This covers the drive side of a sliding cleaning head, outdoors in sun and dust. X runs along the slide from the robot's centre with the head fully in, Y across it, heights from the suction cup's lip, all in mm.
- Head base: rim at 53, outer edge at Y 90. Screws come up from seats at 50, at X 66 and 228, Y 68 and 82.
- Two slide eyes stand at height 70; their screws go into the base at X 80, 100, 200 and 220, Y 80.
- A motor bracket, 42 wide, stands at X 158. Its foot lies at 58 to 60, out to Y 75; its upright rises past the deck at Y 55 to 57. The motor's pinion, 23 across, turns at Y 63.5 to 71.5 and reaches down to 66.8.
- The head's main cover has its wall at Y 54 and lugs screwed down at (100, 58.5) and (190, 58.5), height 70.
- The brush tunnel runs under the inner edge from X 130 and on past the outer end, up to Y 62 and height 61, its shoulders rounded to 16.
- The nose cover begins at X 343.
- The fixed rail hangs down to 74 outside Y 88; its rack is at 87, and the heads of the rack's screws hang down to 84.6.

4,000 a year.

With the eyes standing at 70 and the rail's edge at 74, the deck has to be flat and lie at 70, which leaves 4 mm to the rail. It is a moulded ASA shell, 2 mm thick and drawn upward, with its outer edge rounded.

Four bosses reach down to the screws at 50, so these four don't show from above. The eyes' screws pass through 3.4 mm holes into the base, which takes the sliding loads; the cover is only clamped. Two more bosses hold the main cover's lugs.

The bracket's upright and the pinion need an opening, 43 mm wide and out to Y 75. That leaves a narrow strip of deck outside it, so a rib 56 mm long and 8 mm deep runs along that edge. A notch at the outer end clears the brush tunnel. Beyond X 312 a raised block goes up to 82.5, still 4.5 mm under the rack and 2.1 mm under the heads of its screws.

CAD program (FreeCAD, mm):

```python
"""Belt side cover. On the side of the slide's drive, which is a pinion on a rack; there is no belt."""

import math
import FreeCAD as App
import Part
from FreeCAD import Vector

WALL, DRAFT, RIB_DRAFT, SHUT_DRAFT = 2.0, 1.0, 0.5, 3.5  # the last where cavity and core shut on each other
BOSS_D = 6.5
PILOT_D = 2.3
CLEAR_D = 3.4
SEAM_Z = 53
HOOD_Z = 61
DECK_Z = 70
ROD = (80, 99)
SLIDE_X = 158
BRACKET_Y = 55
BRACKET_W = 42
BRACKET_TOE = 75
BRACKET_RIB = 28
CLIP_X = (90, 210)
CLIP_HOLES = 20
HEAD_X = 59
WING_Y = 90
SIDE_Y = 54.6
SIDE_END = 343
BLOCK_X = 312
BLOCK_Y = (62, 86.3)
BLOCK_Z = 82.5
WING_SCREWS = [(x, y) for x in (66, 228) for y in (68, 82)]
SINK_Z = 50
EAR_Y = 58.5  # a cover's screws are reached from above, between the cover and the rail
EAR_SCREWS = [(100, EAR_Y), (190, EAR_Y)]
SIDES = (1, -1)


def lean(height, draft=DRAFT):
    return abs(height) * math.tan(math.radians(draft))


def rect(x0, x1, y0, y1, r=0):
    return x0, x1, y0, y1, r


def outline(corners, z, inset=0.0):
    """A closed wire round a rectangle at height z, moved inward by inset."""
    x0, x1, y0, y1, r = corners
    x0, x1, y0, y1 = x0 + inset, x1 - inset, y0 + inset, y1 - inset
    if not r:
        return Part.makePolygon([Vector(x, y, z) for x, y in ((x0, y0), (x1, y0), (x1, y1), (x0, y1), (x0, y0))])
    r -= inset
    m = r * (1 - math.sqrt(0.5))  # from a side to the middle of the corner's arc
    points = [Vector(x, y, z) for x, y in (
        (x0, y0 + r), (x0 + m, y0 + m), (x0 + r, y0),
        (x1 - r, y0), (x1 - m, y0 + m), (x1, y0 + r),
        (x1, y1 - r), (x1 - m, y1 - m), (x1 - r, y1),
        (x0 + r, y1), (x0 + m, y1 - m), (x0, y1 - r),
    )]
    edges = []
    for k in range(0, 12, 3):
        edges.append(Part.Arc(points[k], points[k + 1], points[k + 2]).toShape())
        edges.append(Part.LineSegment(points[k + 2], points[(k + 3) % 12]).toShape())
    return Part.Wire(edges)


def pad(corners, start, end, inset=0.0, draft=DRAFT):
    """An extrusion that has its outline at start and narrows by the draft toward end."""
    return Part.makeLoft([outline(corners, start, inset), outline(corners, end, inset + lean(end - start, draft))], True, True)


def post(at, d, start, end, draft=RIB_DRAFT):
    """A round boss or core pin: d across at start, narrowing by the draft toward end."""
    way = Vector(0, 0, math.copysign(1, end - start))
    return Part.makeCone(d / 2, d / 2 - lean(end - start, draft), abs(end - start), Vector(*at, start), way)


def pilot(at, start, end):
    """The cored hole for a tapping screw, with its lead-in."""
    way = math.copysign(1, end - start)
    return post(at, PILOT_D + 0.15, start, end).fuse(post(at, PILOT_D + 0.8, start, start + way * 0.6, 35))


def softened(solid, radius):
    """The solid with the edges round its top rounded."""
    face = max(solid.Faces, key=lambda f: f.CenterOfMass.z)
    return solid.makeFillet(radius, face.Edges)


CLIP_SCREWS = [(x + side * CLIP_HOLES / 2, ROD[0]) for x in CLIP_X for side in SIDES]


def bracket_rib(y, root, edge, thick=1.4):
    """Runs along the outer edge of the bracket's opening, and stiffens the strip of deck there."""
    return pad(rect(SLIDE_X - BRACKET_RIB, SLIDE_X + BRACKET_RIB, y - thick / 2, y + thick / 2), root, edge, draft=RIB_DRAFT)


def notch(y, width, top, r, start, end):
    """A slot in a wall, open at the bottom. The mould shuts along its sides, so they lean."""
    foot = width / 2 + lean(top - 40, SHUT_DRAFT)
    corners = [(y - foot, 40), (y + foot, 40), (y + width / 2, top), (y - width / 2, top), (y - foot, 40)]
    profile = Part.makePolygon([Vector(start, v, z) for v, z in corners])
    slot = Part.Face(profile).extrude(Vector(end - start, 0, 0))
    upper = [e for e in slot.Edges if e.BoundBox.ZMin > top - 0.1 and e.BoundBox.XLength > 1]
    return slot.makeFillet(r, upper)


def wing_shell(x0, x1, inset=0.0):
    """A side cover's body: square toward the head's main cover, rounded along its outer edge."""
    body = softened(pad(rect(x0, x1, -WING_Y, WING_Y, 4), SEAM_Z, DECK_Z - inset, inset), 3.5 - inset)
    return body.common(pad(rect(x0 - 5, x1 + 5, SIDE_Y - inset, 100), SEAM_Z, DECK_Z + 1, draft=RIB_DRAFT))


def guide_block(inset=0.0):
    return softened(pad(rect(BLOCK_X, SIDE_END - 0.5, *BLOCK_Y, 4), DECK_Z - 3.5 - inset, BLOCK_Z - inset, inset), 3 - inset)


cover = wing_shell(HEAD_X, SIDE_END).fuse(guide_block()).removeSplitter()
cover = cover.cut(wing_shell(HEAD_X, SIDE_END, WALL)).cut(guide_block(WALL))
cover = cover.cut(notch(50, 24.4, HOOD_Z + 0.5, 3, SIDE_END - 6, SIDE_END + 1))

cover = cover.fuse([post(at, BOSS_D, DECK_Z - 9.7, DECK_Z - 1, -RIB_DRAFT) for at in EAR_SCREWS]).removeSplitter()
cover = cover.cut([pilot(at, DECK_Z, DECK_Z - 8.2) for at in EAR_SCREWS])

cover = cover.fuse([post(at, BOSS_D, SINK_Z, DECK_Z - 1, -RIB_DRAFT) for at in WING_SCREWS]).removeSplitter()
cover = cover.cut([pilot(at, SINK_Z, DECK_Z - WALL + 0.3) for at in WING_SCREWS])
cover = cover.cut([Part.makeCylinder(CLEAR_D / 2, WALL, Vector(*at, DECK_Z - WALL)) for at in CLIP_SCREWS])

opening = rect(SLIDE_X - (BRACKET_W + 1) / 2, SLIDE_X + (BRACKET_W + 1) / 2, 2 * BRACKET_Y - BRACKET_TOE, BRACKET_TOE, 5)
cover = cover.cut(Part.Face(outline(opening, DECK_Z - WALL)).extrude(Vector(0, 0, WALL)))
cover = cover.fuse(bracket_rib(BRACKET_TOE + 1.5, DECK_Z - WALL, DECK_Z - 10))

result = cover.removeSplitter()
Part.show(result)
```
